- Lid over the electronics openings in a rover's deck. It keeps out blown sand and sun, and comes off for service.
- Datum: the middle of the openings, on the deck's top face; x runs forward.
- The openings together reach x = ±105.5 and y = ±151.
- M4 threads lie in the frame under the 1.5 mm deck, at x = −103.5, 0.5 and 103.5, on y = ±100.5.
- Cable grommets begin at x = 118 in front; battery lids end at x = −155 behind.
- No load but its own weight, shaking and a hand resting on it.
- One a year.

For a single shallow lid, printing in nylon powder gives walls, ribs and screw bosses in one piece without a tool.

The cover is 229 × 320 mm, so it laps the openings by 9 mm all round, and it still clears the grommets. It stands 8 mm high with 2.4 mm walls and a 2 mm top. A flat sheet of that thickness would drum and sag between screw rows 201 mm apart. Four ribs along it and two across, each 2 mm thick, stiffen it.

Six round bosses of 11 mm run from the deck to 1 mm above the top. The screws therefore clamp solid nylon and can't pull the thin top down.

The upper edge has a 1 mm chamfer. Shallow grooves, 0.6 mm deep, mark two seams and a hatch outline; 1.4 mm of the top remains under them.

CAD program (build123d, mm):

```python
"""Deck cover. The origin lies 109.5 behind the brief's datum and 356.52 below it."""

import math
from dataclasses import dataclass, replace
from functools import cache
from build123d import *

INCH = 25.4
T1 = 1.52
WALL = 2.4  # printed shells
CAP = "Cap screw"
SUNK = "Countersunk screw"
TAPPING = "Tapping screw"
DOWEL = "Dowel"
CLEARANCE = {2.5: 2.9, 2.9: 3.3, 3: 3.4, 3.5: 3.9, 4: 4.5, 5: 5.5, 6: 6.6}
SUNK_HEAD = 2.24  # ISO 10642: head over thread diameter
Z = Vector(0, 0, 1)
HERE = Location()
CUT = Mode.SUBTRACT
BOTH = (-1, 1)
ON_BASE = (Align.CENTER, Align.CENTER, Align.MIN)


def facing(point, normal, x_dir=None):
    """A place whose z axis is the normal."""
    return Plane(origin=point, z_dir=normal, x_dir=x_dir).location


def outline(*corners, chamfered=False):
    """A face through corners (x, y) or (x, y, size); the size rounds or chamfers that corner."""
    if sum(a[0] * b[1] - a[1] * b[0] for a, b in zip(corners, corners[1:] + corners[:1])) < 0:
        corners = corners[::-1]
    points, turns, edges = [Vector(c[0], c[1]) for c in corners], [], []
    for k, (point, corner) in enumerate(zip(points, corners)):
        size = corner[2] if len(corner) > 2 else 0
        back, ahead = (points[k - 1] - point).normalized(), (points[(k + 1) % len(points)] - point).normalized()
        reach = size if chamfered or not size else size / math.tan(math.radians(back.get_angle(ahead)) / 2)
        turns.append((point + back * reach, point + ahead * reach, -back))
    for (start, end, heading), (following, _, _) in zip(turns, turns[1:] + turns[:1]):
        if (end - start).length > 1e-6:
            edges.append(Edge.make_line(start, end) if chamfered else Edge.make_tangent_arc(start, heading, end))
        if (following - end).length > 1e-6:
            edges.append(Edge.make_line(end, following))
    return Face(Wire(edges))


def barrel(d, z0, z1, *places, mode=Mode.ADD):
    """A cylinder along the z axis of each place."""
    with Locations(*(places or [HERE])), Locations((0, 0, z0)):
        Cylinder(d / 2, z1 - z0, align=ON_BASE, mode=mode)


def block(xs, ys, zs, r=0.0, at=HERE, mode=Mode.ADD):
    """A box between pairs of coordinates; r rounds its edges along z."""
    face = outline((xs[0], ys[0], r), (xs[1], ys[0], r), (xs[1], ys[1], r), (xs[0], ys[1], r))
    extrude(at * Pos(0, 0, min(zs)) * face, abs(zs[1] - zs[0]), mode=mode)


def span(width, middle=0.0):
    return middle - width / 2, middle + width / 2


@dataclass(frozen=True)
class Bolts:
    """Like screws or dowels: each place is the middle of a head's bearing face, with z pointing out of the work."""

    kind: str
    d: float
    length: float
    grip: float
    places: tuple
    tensile: bool = False

    @property
    def name(self):
        """The rover shakes, so every machine screw is coated with medium thread lock."""
        if self.kind in (TAPPING, DOWEL):
            return f"{self.kind} {self.d:g}x{self.length:g}"
        grade = (" 12.9" if self.kind == CAP else " 10.9") if self.tensile else ""
        return f"{self.kind} M{self.d:g}x{self.length:g}{grade}, thread lock"

    @property
    def high_tensile(self):
        """Plated alloy steel in place of stainless, for flanges that carry torque by friction."""
        return replace(self, tensile=True)

    def beyond(self, gap=0.0):
        """The places on the far side of the grip, with z pointing on along the screws."""
        return [place * Pos(0, 0, -self.grip - gap) * Rot(180, 0, 0) for place in self.places]

    def at(self, seat):
        return replace(self, places=tuple(seat * place for place in self.places))

    def seen_from(self, seat):
        return self.at(seat.inverse()).places


def bolts(kind, d, length, grip, out, points, both=False):
    """both: the same again on the other side, mirrored along out."""
    places = [facing(point, out) for point in points]
    if both:
        places += [facing(Vector(point) - out * 2 * out.dot(Vector(point)), -out) for point in points]
    return Bolts(kind, d, length, grip, tuple(places))


def clearance_holes(*patterns, seat=HERE, sunk=True):
    for b in patterns:
        barrel(CLEARANCE[b.d], -b.grip, 0.5, *b.seen_from(seat), mode=CUT)
        if b.kind == SUNK and sunk:
            head = SUNK_HEAD * b.d / 2 + 0.05
            with Locations(*b.seen_from(seat)):
                Cone(0, head, head, align=(Align.CENTER, Align.CENTER, Align.MAX), mode=CUT)


def bosses(*patterns, seat=HERE, d=9.0, depth=None):
    """Round bosses along the screws: over the grip, or between two depths under the head."""
    for b in patterns:
        barrel(d, -(depth[1] if depth else b.grip), -(depth[0] if depth else 0), *b.seen_from(seat))


SPINE = 220
FRAME_TOP = 355
RAIL = 3 / 4 * INCH
SPINE_RAIL = (SPINE - RAIL) / 2
DECK_TOP = FRAME_TOP + T1
DECK_COVER, DECK_COVER_HALF, DECK_COVER_HIGH = (-5, 224), 160, 8
DECK_COVER_BOLTS = bolts(CAP, 4, 20, DECK_COVER_HIGH + T1 + 1, Z, [(x, s * SPINE_RAIL, DECK_TOP + DECK_COVER_HIGH + 1) for s in BOTH for x in (6, 110, 213)])


@cache
def make_deck_cover():
    top = DECK_TOP + DECK_COVER_HIGH
    with BuildPart() as part:
        block(DECK_COVER, span(2 * DECK_COVER_HALF), (DECK_TOP, top), r=8)
        chamfer(part.edges().group_by(Axis.Z)[-1], 1)
        block((DECK_COVER[0] + WALL, DECK_COVER[1] - WALL), span(2 * (DECK_COVER_HALF - WALL)), (DECK_TOP, top - 2), r=6, mode=CUT)
        for y in (-SPINE_RAIL, -33, 33, SPINE_RAIL):
            block(DECK_COVER, span(2, y), (DECK_TOP, top - 1))
        for x in (58, 162):
            block(span(2, x), span(2 * DECK_COVER_HALF - 2), (DECK_TOP + 1, top - 1))
        for s in BOTH:  # seams between the middle panel and the wings
            block(DECK_COVER, span(1.2, s * (SPINE_RAIL + 12)), (top - 0.6, top), mode=CUT)
        for more, mode in ((0.6, CUT), (-0.6, Mode.ADD)):  # and round the front hatch
            block((130 - more, 205 + more), span(2 * (55 + more)), (top - 0.6, top), r=5 + more, mode=mode)
        bosses(DECK_COVER_BOLTS, d=11, depth=(0, DECK_COVER_HIGH + 1))
        clearance_holes(DECK_COVER_BOLTS)
    return part.part


result = make_deck_cover()
```
